We need the piece that joins a robot arm to its stand. Below it is an upright round column of stainless steel, 508 mm outside with a 10 mm wall. On top sits the arm's cast foot, 535 x 550 mm and 27 mm thick. The foot is hollow and open below. The column stands on a floor plate, which has a 60 mm hole in its middle and is held 20 mm off the floor.

Take the column's axis as the datum. The foot is held by four M20 x 50 bolts at the corners of a 460 mm square, each with a 3 mm washer. They are put in and tightened from above. When the arm brakes at full stretch, one bolt can pull upwards with 13 kN.

The stand is hosed down daily with foam cleaner, and people brush against it. The inside of the column must not become a sealed space. Make 300 a year.

The bolts sit 325 mm from the axis, which is 71 mm outside the column, so the corners of this piece work as short cantilevers. I use 304 plate, 20 thick, cut by laser and welded to the column.

At the column's edge a corner is about 340 wide, but one bolt's pull spreads only about 45° to each side, so 2 x 71 = 142 of that carries it. The stress there is 13,000 x 71 / (142 x 20² / 6) = 98 MPa, less than half of the 210 at which 304 yields, so no ribs are needed under the bolts.

Nuts below would need a second spanner and would catch foam, so the four holes are tapped M20 right through. A 50 bolt less 30 of washer and foot leaves 20, the whole thickness.

The plate is 600 square, which leaves at least 25 round the foot. Only the arm's connector box overhangs it, by 12 at the rear. A 60 hole in the middle joins the column to the foot's hollow, and both breathe through the hole in the floor plate. The corners are rounded to 6 and the cut edges are broken by 0.3 for the sake of hands.

The part in OpenSCAD (millimetres):

```openscad
// Top plate.

$fn = 96;

eps = 0.01;

PLATE_T = 20;
EDGE_BREAK = 0.3;
TOP_W = 600;
CORNER_R = 6;
VENT_D = 60;
BASE_BOLT = 20;

function grid(wide, high, x = 0, y = 0) =
    [for (s = [[1, 1], [-1, 1], [-1, -1], [1, -1]]) [x + s[0] * wide / 2, y + s[1] * high / 2]];

BASE_BOLTS = grid(460, 460);

module outline(inset = 0) {
    offset(r = CORNER_R - inset)
        square(TOP_W - 2 * CORNER_R, center = true);
}

module blank() {
    hull() {
        linear_extrude(PLATE_T)
            outline(EDGE_BREAK);
        translate([0, 0, EDGE_BREAK])
            linear_extrude(PLATE_T - 2 * EDGE_BREAK)
                outline();
    }
}

module vent() {
    r = VENT_D / 2;
    rim = r + EDGE_BREAK + eps;
    rotate_extrude()
        polygon([
            [0, -eps],
            [rim, -eps],
            [r, EDGE_BREAK],
            [r, PLATE_T - EDGE_BREAK],
            [rim, PLATE_T + eps],
            [0, PLATE_T + eps]
        ]);
}

difference() {
    blank();
    vent();
    for (p = BASE_BOLTS)
        translate([p[0], p[1], -eps])
            cylinder(d = BASE_BOLT, h = PLATE_T + 2 * eps);
}
```
